- Front half of the case for a small drone's camera. It holds the module square and shields the lens in a tumble.
- Datum: the case's seam, measured forward, and the centre of its outline.
- Rear half: outline 26 × 16 mm, corners 1.8 mm.
- Module: a board of 23 × 13.4 × 0.8 mm with its back on the seam. The lens is 4.6 mm across, 3.2 mm below centre, and ends 9.4 mm forward. Its holder is 6.4 mm square and ends 4.8 mm forward.
- Two 1.4 mm screws at ±9 mm from centre, level with it, come through the rear half and the board. Their tips reach 5.0 mm forward.
- The picture must not be cropped by the case.
- 50,000 a year.

The lens must be the last thing to touch the ground. The case's face lies 8 mm ahead of the seam, and a short barrel round the lens goes on to 10.4 mm, so the glass sits 1 mm back from its rim.

The barrel is 7.4 mm across with a 5.0 mm bore, which leaves 0.2 mm round the lens. The bore widens inward for draft and helps the lens find its way in. Whether the rim shows in the picture's corners is to be checked with the module.

Two bosses run back from the front wall to 0.8 mm short of the seam. The board rests on them, and the rear half clamps it there, so it needs no fixings of its own. Their pilots go 0.7 mm deeper than the screw tips.

Walls are 1 mm, and the front edges are rounded by 0.6 mm. Two low upright bars flank the lens. Moulded in ABS, it draws straight off the core without slides.

The part in CadQuery (millimetres):

```python
"""Camera front. The origin is on the camera's tilt axis, 9.5 mm behind the seam and 4.5 mm above the outline's centre; forward is -y and up is +z."""

import math
import cadquery as cq

WALL = 1
DRAFT = 0.6
SMALL_PILOT = 1.1
SMALL_BOSS = 3.0
SMALL_L = 6
LIGHT_T = 0.8
CASE_W, CASE_H, CASE_MID, CASE_R = 26, 16, -4.5, 1.8
CASE_FRONT = -17.5
CASE_SEAM = -9.5
LENS_Z, LENS_D, BARREL_D, BARREL_L = -7.7, 4.6, 7.4, 2.4
CASE_SCREWS = [(9, CASE_MID), (-9, CASE_MID)]


def pin(x, z, d, start, end, draft=DRAFT):
    """A boss or cored hole along y, d across at start and widening by its draft toward end."""
    length = abs(end - start)
    wide = d / 2 + length * math.tan(math.radians(draft))
    way = cq.Vector(0, math.copysign(1, end - start), 0)
    return cq.Workplane(obj=cq.Solid.makeCone(d / 2, wide, length, cq.Vector(x, start, z), way))


def pads(points, length, width, height, draft=DRAFT):
    """Ribs standing on the front face, of that size at the top and widening by their draft toward the face."""
    grow = height * math.tan(math.radians(draft))
    return (
        cq.Workplane("XZ", origin=(0, CASE_FRONT, 0))
        .pushPoints(points)
        .rect(length + 2 * grow, width + 2 * grow)
        .extrude(height, taper=draft)
    )


def case_half(face_y, wall=0):
    """The front half of the camera's case, from its seam to the face at face_y; with a wall, the room inside it."""
    outline = cq.Sketch().rect(CASE_W - 2 * wall, CASE_H - 2 * wall).vertices().fillet(CASE_R - wall)
    return (
        cq.Workplane("XZ", origin=(0, CASE_SEAM, CASE_MID))
        .placeSketch(outline)
        .extrude(CASE_SEAM - face_y - wall, taper=1.5)
    )


front = (
    case_half(CASE_FRONT)
    .faces("<Y")
    .edges()
    .fillet(0.6)
    .union(pin(0, LENS_Z, BARREL_D, CASE_FRONT - BARREL_L, CASE_FRONT, draft=4))
    .union(pads([(6.2, CASE_MID), (-6.2, CASE_MID)], 1, CASE_H - 2.4, 0.8, draft=5))
    .cut(case_half(CASE_FRONT, WALL))
    .cut(pin(0, LENS_Z, LENS_D + 0.4, CASE_FRONT - BARREL_L, CASE_SEAM, draft=1))
)
for x, z in CASE_SCREWS:
    front = front.union(pin(x, z, SMALL_BOSS, CASE_SEAM - LIGHT_T, CASE_FRONT + WALL))
    front = front.cut(pin(x, z, SMALL_PILOT - 0.06, CASE_SEAM - (SMALL_L - 0.3), CASE_SEAM, draft=0.5))

result = front
```
